This part joins a horizontal arm to the carriage that moves it sideways, and it must let the arm come off without opening the carriage. Dimensions are from the arm's axis, x across and z up.

The arm's end is 61 mm high, 36 wide at its top and bottom edges and 42 at mid-height, with M4 threads at x ±13, z ±23. Two 3 mm pins at x 0, z ±26 stand 13 mm out of it. They locate the arm in the carriage and need at least 6 mm in there. The carriage has a flat face with M4 threads at x ±23, z ±27.

A rail, a belt and a slider pass through the joint: keep x -9 to 17.5, z ±15 free, though the corners of that space are empty and may be rounded by 3 mm. The whole joint travels in a cover slot with edges 33 mm above and 34.3 below the axis. The tower that slides along the arm comes back as far as the plate's front face, from x 28 outward, so plate and screw heads must stay inside that.

Worst loads: 55 N m from a hand leaning on the arm, and 14 N m of twist. We need 400 a year.

Two screw patterns on one plate solve the access. The inner four hold the plate to the arm from behind, in counterbores 2.5 mm deep that sink their heads below the carriage's face. These must be button heads, 2.2 mm high: a cap screw's 4 mm head would stand 1.5 mm proud. The outer four go in from the front, beside the arm, so the arm comes off with them.

The plate is milled from 6061-T6, 54 by 62 by 6 mm, and anodised. At 6 mm thick it leaves 7 mm of each pin for the carriage. The pins pass through 3.4 mm holes without touching: they locate, the plate only clamps. A window 28.5 by 31 mm lets rail, belt and slider through.

With the plate levering on its lower edge, 55 N m pulls about 470 N on each upper screw of the outer four. The height leaves 2 mm to the slot's upper edge. The outer screws' 7 mm heads clear the arm by 0.8 mm, which pushes their holes to within 1.75 mm of the plate's edge.

The part in FreeCAD (millimetres):

```python
"""Root flange. Clamps the arm to the carriage. The arm's two pins pass it, and so do belt, rail and slider; no screw of it locates anything."""

import FreeCAD as App
import Part
from FreeCAD import Vector

BACK = Vector(0, 1, 0)
FRONT = Vector(0, -1, 0)
SIDES = (-1, 1)
CLEAR = {2.5: 2.9, 3: 3.4, 4: 4.5, 5: 5.5, 6: 6.6}
PIN_D = 3
CARRIAGE_Y = (121, 186)
ROOT_HALF, ROOT_HALF_H, ROOT_Y, ROOT_SCREWS = 27, 31, 115, [(u * 23, v * 27) for u in SIDES for v in SIDES]  # the heads clear the arm by 0.8
ROOT_PINS = [(0, s * 26) for s in SIDES]
ROOT_BORE = (8.5, 2.5)
CHANNEL_HALF = 15.5
ARM_LIP_X = 17.5
RAIL_SEAT_X = -9
ARM_PORTS = [(u * 13, v * 23) for u in SIDES for v in SIDES]


def block(x, z, r):
    """A block through the flange's thickness, its edges along y rounded by r."""
    box = Part.makeBox(x[1] - x[0], thick, z[1] - z[0], Vector(x[0], ROOT_Y, z[0]))
    return box.makeFillet(r, [e for e in box.Edges if e.BoundBox.YLength > thick / 2])


def span(middle, size):
    return middle - size / 2, middle + size / 2


def holes(points, way, d, depth, bore=None):
    """Holes from points along way, with a counterbore (diameter, depth)."""
    tools = []
    for p in points:
        tools.append(Part.makeCylinder(d / 2, depth, Vector(*p), way))
        if bore:
            tools.append(Part.makeCylinder(bore[0] / 2, bore[1], Vector(*p), way))
    return tools


thick = CARRIAGE_Y[0] - ROOT_Y
plate = block(span(0, 2 * ROOT_HALF), span(0, 2 * ROOT_HALF_H), 3)
plate = plate.cut(block((RAIL_SEAT_X - 0.5, ARM_LIP_X + 1.5), span(0, 2 * CHANNEL_HALF), 3.2))

tools = holes([(x, CARRIAGE_Y[0], z) for x, z in ARM_PORTS], FRONT, CLEAR[4], thick, bore=ROOT_BORE)
tools += holes([(x, ROOT_Y, z) for x, z in ROOT_SCREWS], BACK, CLEAR[4], thick)
tools += holes([(x, CARRIAGE_Y[0], z) for x, z in ROOT_PINS], FRONT, CLEAR[PIN_D], thick)
for tool in tools:
    plate = plate.cut(tool)

result = plate
Part.show(result)
```
